Three leads run side by side from a cart's steered wheel, and at three places they must be held flat on a plate so that the bending beyond never pulls on their plugs. Measured across the row from the middle of the clamp, the 9 mm lead lies at +7.5, the 5 mm lead at −0.5 and the 7 mm lead at −7.5 mm. At two of the places the plate has two M4 threads at ±18 mm; at the third it has clearance holes there, and the threads begin 8 mm below its face. The tightest place is a slot 54 mm wide with 20 mm above the plate, screw heads included. The steering swings ±90° all day, indoors, and the sheaths must be gripped without being cut. With three per cart, that makes 120 a year.

One block presses all three leads onto the plate at once. It is acetal, which presses on a sheath without cutting it, and its outline with the three arches is laser-cut from 12 mm plate. Only the two 4.5 mm screw holes are drilled afterwards.

Each arch is 0.5 mm lower and 0.2 mm narrower than its lead, so every lead is squeezed by the same small amount whatever its size, and the block can be screwed down flat. A single straight bar would hold the 9 mm lead and leave the others loose.

The block is 48 long and 13 high. That leaves 4.5 mm over the tallest arch, and with a button head of 2.2 mm it stands 15.2 mm high under the 20 mm limit. The webs between the arches are only 1.2 mm thick, because the leads lie that close. They separate the leads, while the clamping force goes through the solid ends.

The part in build123d (millimetres):

```python
"""Cable clamp. Each arch is 0.5 lower than its lead."""

from build123d import *

SIDES = (-1, 1)
UNDER = (Align.CENTER, Align.CENTER, Align.MAX)
CLEAR = {3: 3.4, 4: 4.5, 5: 5.5, 6: 6.6, 8: 9, 10: 11, 12: 13.5}  # ISO 273 medium
STEER_Y = 640
FORK_Z = 224
CROWN_FRONT = 62
CABLE_ARM_Z = 310
FORK_LEADS = {"motor": (9, 7.5), "brake": (5, -0.5), "encoder": (7, -7.5)}  # diameter, and place across the row from the clamp's middle
CLAMP_L, CLAMP_H, CLAMP_T, CLAMP_HOLES, BEARER_T = 48, 13, 12, 36, 3
LOOP_DRUM_R = 78
FENCE_R = 250
ROW_HALF = 11
LOOP_IN, LOOP_OUT = LOOP_DRUM_R + ROW_HALF, FENCE_R - ROW_HALF  # radius to the middle of the row at the second and the third clamp
LOOP_FROM = 115
LOOP_TO = 160
LOOP_Z = CABLE_ARM_Z + BEARER_T


def seen_from(place, seats):
    return [place.inverse() * s for s in seats]


def holes(seats, d, depth, start=0):
    """Plain holes, from start to depth under each seat."""
    with Locations(*[s * Pos(0, 0, -start) for s in seats]):
        Cylinder(d / 2, depth - start, align=UNDER, mode=Mode.SUBTRACT)


STEER = Pos(0, STEER_Y, 0)
LOOP = STEER * Pos(0, 0, LOOP_Z)
CABLE_CLAMPS = [STEER * Pos(0, CLAMP_T / 2 - CROWN_FRONT, FORK_Z), LOOP * Rot(0, 0, LOOP_FROM) * Pos(LOOP_IN, 0, 0),
                LOOP * Rot(0, 0, LOOP_TO + 180) * Pos(-LOOP_OUT, 0, 0)]
CABLE_CLAMP_SEATS = [c * Pos(s * CLAMP_HOLES / 2, 0, CLAMP_H) for c in CABLE_CLAMPS for s in SIDES]

with BuildPart() as clamp:
    with BuildSketch(Plane.XZ):
        Rectangle(CLAMP_L, CLAMP_H, align=(Align.CENTER, Align.MIN))
        for d, x in FORK_LEADS.values():
            with Locations((x, -0.5)):
                SlotOverall(2 * d, d - 0.2, 90, mode=Mode.SUBTRACT)
    extrude(amount=CLAMP_T / 2, both=True)
    holes(seen_from(CABLE_CLAMPS[0], CABLE_CLAMP_SEATS[:2]), CLEAR[4], CLAMP_H)

result = clamp.part
```
